- Stiff inside of one half of a pool cleaner's roller brush; two per robot, 120,000 a year.
- Datum: inner end face, on the axis; z toward the driven end, in mm.
- A soft rubber sleeve, 118.4 long, is stretched on. Its free bore is 66.2 at z 0 and 68.7 at the far end. Four grooves in it, 2 deep, widen from 1.7 to 4.2.
- At z 0 a plastic bearing bush presses in: 18.2 across at mid-length, narrowing by 0.6° a side away from its flange, 8 long, with a key 2 wide and 3 long under its flange, its top 10 from the axis. The press is 0.2 on the diameter.
- At the far end a plug drives the core. It has a spigot 65.3 across and four dogs, 7.8 wide and 2.8 deep, midway between the grooves.
- 0.2 N m at 76 rpm; up to 1.3 N m if the brush jams.
- The inside must flood quickly, because trapped air upsets the robot's trim.

Torque enters at the plug and leaves through the rubber, so both joints are positive. Four notches, 8 mm wide, at the mouth take the plug's dogs. Four keys, 1.2 mm high, run the whole length in the sleeve's grooves. A jam of 1.3 N m puts only about 10 N on each key.

The outside grows from 67.6 to 70.1 mm, which stretches the sleeve by about 2% and holds it. The same taper is the draft for moulding in ABS, with a 2.5 mm wall and the core drawn from the open end.

The inner end is a 2.5 mm disc with an 8 mm long seat for the bush, braced by six ribs. Between the ribs, six holes of 8 mm let air out and water in.

The part in FreeCAD (millimetres):

```python
"""Brush core. ABS tube with a pierced inner end round a seat for the bush; four notches at its mouth take the plug's dogs."""

import math
import FreeCAD as App
import Part
from FreeCAD import Vector

DRAFT = 0.6  # degrees on moulded walls
SLOPE = math.tan(math.radians(DRAFT))
WALL = 2.5
UP = Vector(0, 0, 1)
BUSH_D = 18  # the seat at mid-length; the bush is 0.2 larger
BUSH_L = 8
BUSH_KEY = (1, 2, 3)  # height, width, length
SLEEVE_R = 37.5
BRUSH_L = 118.4
CORE_D = 67.6
CORE_KEYS = 4
KEY_W = 3
FLOOD_HOLES, FLOOD_R, FLOOD_D = 6, 25.5, 8  # let the air out of a core, and the water in


def tapered(*wires):
    return Part.makeLoft(list(wires), True, True)


def frame(x0, x1, y0, y1, z):
    """A rectangle at height z."""
    return Part.makePolygon([Vector(x0, y0, z), Vector(x1, y0, z), Vector(x1, y1, z), Vector(x0, y1, z), Vector(x0, y0, z)])


def block(x0, x1, y0, y1, z0, z1, draft=0.0):
    """A block of these sizes at z0 that narrows toward z1 by the draft."""
    if not draft:
        return Part.makeBox(x1 - x0, y1 - y0, z1 - z0, Vector(x0, y0, z0))
    less = (z1 - z0) * math.tan(math.radians(draft))
    return tapered(frame(x0, x1, y0, y1, z0), frame(x0 + less, x1 - less, y0 + less, y1 - less, z1))


def turned(profile):
    """The (radius, z) outline turned about z."""
    points = [Vector(r, 0, z) for r, z in profile]
    return Part.Face(Part.makePolygon(points + points[:1])).revolve(Vector(0, 0, 0), UP, 360)


def around(shape, count, start=0.0):
    return [shape.rotated(Vector(0, 0, 0), UP, start + 360 * k / count) for k in range(count)]


def seat_r(depth):
    """A bush's seat so far under its flange; seat and bush share their draft."""
    return BUSH_D / 2 + (BUSH_L / 2 - depth) * SLOPE


def bush_key(more=0.0):
    """The key under a bush's flange, or its slot."""
    high, wide, long = BUSH_KEY
    return block(BUSH_D / 2 - 0.5, BUSH_D / 2 + high + more, -wide / 2 - more, wide / 2 + more, 0, long + more)


def core_r(z):
    return CORE_D / 2 + SLOPE * z


def core_keys():
    """The keys along the core."""
    def section(z):
        return frame(core_r(z) - 1.5, core_r(z) + 1.2, -KEY_W / 4 - SLOPE * z, KEY_W / 4 + SLOPE * z, z)
    return around(tapered(section(0), section(BRUSH_L)), CORE_KEYS)


def core_notches():
    return around(block(core_r(0) - 4, SLEEVE_R + 2, -4, 4, BRUSH_L - 3, BRUSH_L), CORE_KEYS, 45)


def flood_holes(depth):
    return around(Part.makeCylinder(FLOOD_D / 2, depth, Vector(FLOOD_R, 0, 0)), FLOOD_HOLES, 180 / FLOOD_HOLES)


seat = BUSH_D / 2
core = turned([(seat + 0.4, 0), (core_r(0) - 0.6, 0), (core_r(0.6), 0.6), (core_r(BRUSH_L), BRUSH_L), (core_r(BRUSH_L) - WALL, BRUSH_L), (core_r(WALL) - WALL, WALL),
               (seat + WALL, WALL), (seat + WALL - 0.1, BUSH_L), (seat_r(BUSH_L), BUSH_L), (seat_r(0.4), 0.4)])
ribs = around(block(seat + 1, core_r(0) - 1, -0.8, 0.8, WALL, BUSH_L, draft=1), 6)
core = core.multiFuse(core_keys() + ribs).removeSplitter()
core = core.cut([*core_notches(), bush_key(0.15), *flood_holes(WALL)]).removeSplitter()

result = core
Part.show(result)
```
